Design the box for one circuit board of a satellite. Four identical boxes are stacked under a 4 mm lid; four are needed a year. The datum is the box's centre.

1. Board: 150 × 110 × 1.6 mm, M3 screws at (±68, ±48). Allow 3 mm below it and 14 mm above.
2. Four M5 bolts at (±87, ±62) run through the whole stack into a deck. Boxes and lid together are at most 110 mm high.
3. A 25-way D-sub socket faces outward at each end of the long axis. It is screwed on from outside with M3, 47 mm apart, and its rear shell measures 41.3 × 10.7 mm. It must go in with its wires already soldered.
4. There is no air. The board's heat leaves through its screws and by radiation.
5. Launch: 60 g in any direction.

With no air, the box is the board's heat sink, so it is milled in one piece from 6061-T6. Four bosses, 9 mm in diameter and 4 mm high, carry the board and lead its heat into the 3 mm floor. The box is painted black inside and out to take up and give off radiation; bosses, rims and socket seats stay bare for contact.

Outside it measures 190 × 140 × 24 mm, with 4 mm walls. Four of them and the lid make 100 mm. Each box's floor closes the one below, and 15.4 mm remains above the board.

The corners of the hollow are cut off at 45 degrees. That leaves solid pillars round the M5 bolts, which pass the clamping force straight down the stack.

Each end wall has a notch, 42.4 × 12.4 mm, open at the top. A wired socket drops into it even when its wires are already soldered to the board too, which a closed window wouldn't allow. The socket's M3 threads sit in the wall on either side.

The model, in CadQuery:

```python
"""Tray. The origin is the middle of its underside, 12 mm below the box's centre; z points to the open top."""

import cadquery as cq

CLEAR = {2.5: 2.9, 3: 3.4, 4: 4.5, 5: 5.5, 8: 9}
POCKET_R = 5.5
TRAY = (190, 140, 24)
TRAY_WALL = 4
TRAY_FLOOR = 3
TRAY_BOLT = (87, 62)
BOARD_SCREW = (68, 48)
BOARD_BOSS = (9, 4)
DSUB_Z = 17.6
DSUB_SCREW = 23.5
DSUB_NOTCH = (42.4, 12.4)
UPWARD = (True, True, False)


def four(x, y):
    return [(x, y), (-x, y), (-x, -y), (x, -y)]


def make_tray():
    length, width, height = TRAY
    room = (
        cq.Workplane("XY", origin=(0, 0, TRAY_FLOOR))
        .box(length - 2 * TRAY_WALL, width - 2 * TRAY_WALL, height, centered=UPWARD)
        .edges("|Z")
        .chamfer(18)
        .edges("|Z")
        .fillet(POCKET_R)
    )
    bosses = (
        cq.Workplane("XY", origin=(0, 0, TRAY_FLOOR))
        .pushPoints(four(*BOARD_SCREW))
        .circle(BOARD_BOSS[0] / 2)
        .extrude(BOARD_BOSS[1])
    )
    notch = cq.Workplane("XY", origin=(0, 0, height - DSUB_NOTCH[1])).box(length, *DSUB_NOTCH, centered=UPWARD)
    top = cq.Workplane("XY", origin=(0, 0, height))
    end = cq.Workplane("YZ", origin=(length / 2, 0, DSUB_Z))
    return (
        cq.Workplane("XY")
        .box(length, width, height, centered=UPWARD)
        .edges("|Z")
        .fillet(6)
        .cut(room)
        .union(bosses)
        .cut(notch)
        .copyWorkplane(top)
        .pushPoints(four(*TRAY_BOLT))
        .hole(CLEAR[5])
        .copyWorkplane(top)
        .pushPoints(four(*BOARD_SCREW))
        .hole(3)
        .copyWorkplane(end)
        .pushPoints([(-DSUB_SCREW, 0), (DSUB_SCREW, 0)])
        .hole(3)
    )


result = make_tray()
```
